A pool robot's floating cable leaves through the top of its deck and gets bent in every direction there. This piece keeps the cable from kinking at the edge of the hole.

What it meets:
- Cable, 13 mm outside diameter, with a large sealed plug already moulded on its end, so nothing closed can be threaded over it.
- Deck, 3 mm thick, with a hole 19.1 mm across. The deck is in two pieces that part through the middle of this hole and close from both sides.
- A clamp on the cable, 20 mm below the deck's top face, takes all the pull. Only bending reaches this piece.

It must stay in the deck without screws or glue. Expect sun, chlorine and water up to 34 °C. 40,000 a year.

The plug rules out a closed sleeve, so this one is slit along its whole length, 1.2 mm wide on one side. It is opened, put round the cable and let go. That needs a material that springs back and bends with the cable: moulded TPU. It must be a polyether grade with UV stabiliser, as polyester grades break down in warm water.

A groove with an 18.8 mm neck sits in the deck's hole. Flanges of 31 mm above and 26 mm below are too wide to pull through, and the deck's two pieces close round the neck, so no fastener is needed. The groove is 4.6 mm long, which leaves some play on the 3 mm deck.

Above the deck the sleeve rises 39 mm. Its wall thins from 4.8 to 1.5 mm, so its top, 16 mm across, is only about 16% as stiff as its foot. It has to be that thin, as stiffness goes with the fourth power of the diameter. With a 4 mm wall at the top, even a cable as stiff as TPU would bend (21/13)⁴ = 6.8 times as easily just above the sleeve as just inside it, and the kink would only move from the hole to the sleeve's top. The 1.5 mm wall cuts that step to (16/13)⁴ = 2.3. Both edges there are rounded by 0.7 mm, so the bent cable doesn't bear on a sharp rim. The lower flange ends 7.5 mm under the deck's top, well clear of the clamp. The bore is the cable's own 13 mm.

The model, in build123d:

```python
"""Bend relief."""

import math
from build123d import *

DRAFT, FINE = 1, 0.6  # on walls; on ribs, bosses and deep cores
ADD = Mode.ADD
CUT = Mode.SUBTRACT
CABLE_D = 13


def rect(x0, x1, y0, y1, r=0):
    return [(x0, y0, r), (x1, y0, r), (x1, y1, r), (x0, y1, r)]


def lean(length, draft=FINE):
    return abs(length) * math.tan(math.radians(draft))


def corners(points):
    """Each corner with its radius and the directions in and out."""
    spots = [Vector(*p[:2]) for p in points]
    for k, p in enumerate(points):
        yield spots[k], p[2] if len(p) > 2 else 0, (spots[k] - spots[k - 1]).normalized(), (spots[(k + 1) % len(spots)] - spots[k]).normalized()


def inset(points, d):
    """The same corners, d further in."""
    way = math.copysign(1, sum(p.cross(out).Z * math.dist(points[k][:2], points[(k + 1) % len(points)][:2]) for k, (p, _, _, out) in enumerate(corners(points))))
    moved = []
    for p, r, a, b in corners(points):
        q = p + Vector(-a.Y - b.Y, a.X + b.X) * (way * d / (1 + a.dot(b)))
        moved.append((q.X, q.Y, max(r - math.copysign(1, a.cross(b).Z) * way * d, 0.3) if r else 0))
    return moved


def outline(points, z=0, on=Plane.XY):
    """A sketch through corners (x, y) or (x, y, radius)."""
    bends = []
    for p, r, a, b in corners(points):
        half = math.acos(max(-1, min(1, a.dot(b)))) / 2
        bends.append((p - a * r * math.tan(half), p + (b - a).normalized() * r * (1 / math.cos(half) - 1), p + b * r * math.tan(half)) if r else (p,))
    edges = []
    for bend, following in zip(bends, bends[1:] + bends[:1]):
        if len(bend) > 1:
            edges.append(Edge.make_three_point_arc(*bend))
        edges.append(Edge.make_line(bend[-1], following[0]))
    return on.offset(z).from_local_coords(Face(Wire(edges)))


def stack(*levels, on=Plane.XY):
    """A ruled loft through (corners, z)."""
    return Solid.make_loft([outline(points, z, on).outer_wire() for points, z in levels], ruled=True)


def prism(points, z0, z1, draft=DRAFT, on=Plane.XY):
    """The corners at z0, drawn to z1 and narrowing by the draft."""
    return stack((points, z0), (inset(points, lean(z1 - z0, draft)), z1), on=on) if draft else Solid.extrude(outline(points, z0, on), on.z_dir * (z1 - z0))


def pad(points, z0, z1, draft=DRAFT, on=Plane.XY, mode=ADD):
    add(prism(points, z0, z1, draft, on), mode=mode)


def pocket(points, z0, z1, draft=DRAFT, on=Plane.XY):
    pad(points, z0, z1, draft, on, CUT)


def turned(points, mode=ADD):
    """Corners (radius, z), revolved about Z."""
    revolve(outline(points, on=Plane.XZ), Axis.Z, mode=mode)


r, neck = CABLE_D / 2, CABLE_D / 2 + 2.9
with BuildPart() as relief:
    turned([(r, -7.5), (13, -7.5), (13, -4.3), (neck, -4.3), (neck, 0.3), (15.5, 0.3), (15.5, 5.5, 3.5), (11.3, 8.5, 4), (r + 1.5, 39, 0.7), (r, 39, 0.7)])  # thin and rounded at the top, or the cable would kink there
    pocket(rect(0, 20, -0.6, 0.6), -8, 40, 0)  # it opens at this slit to go round the cable

result = relief.part
```
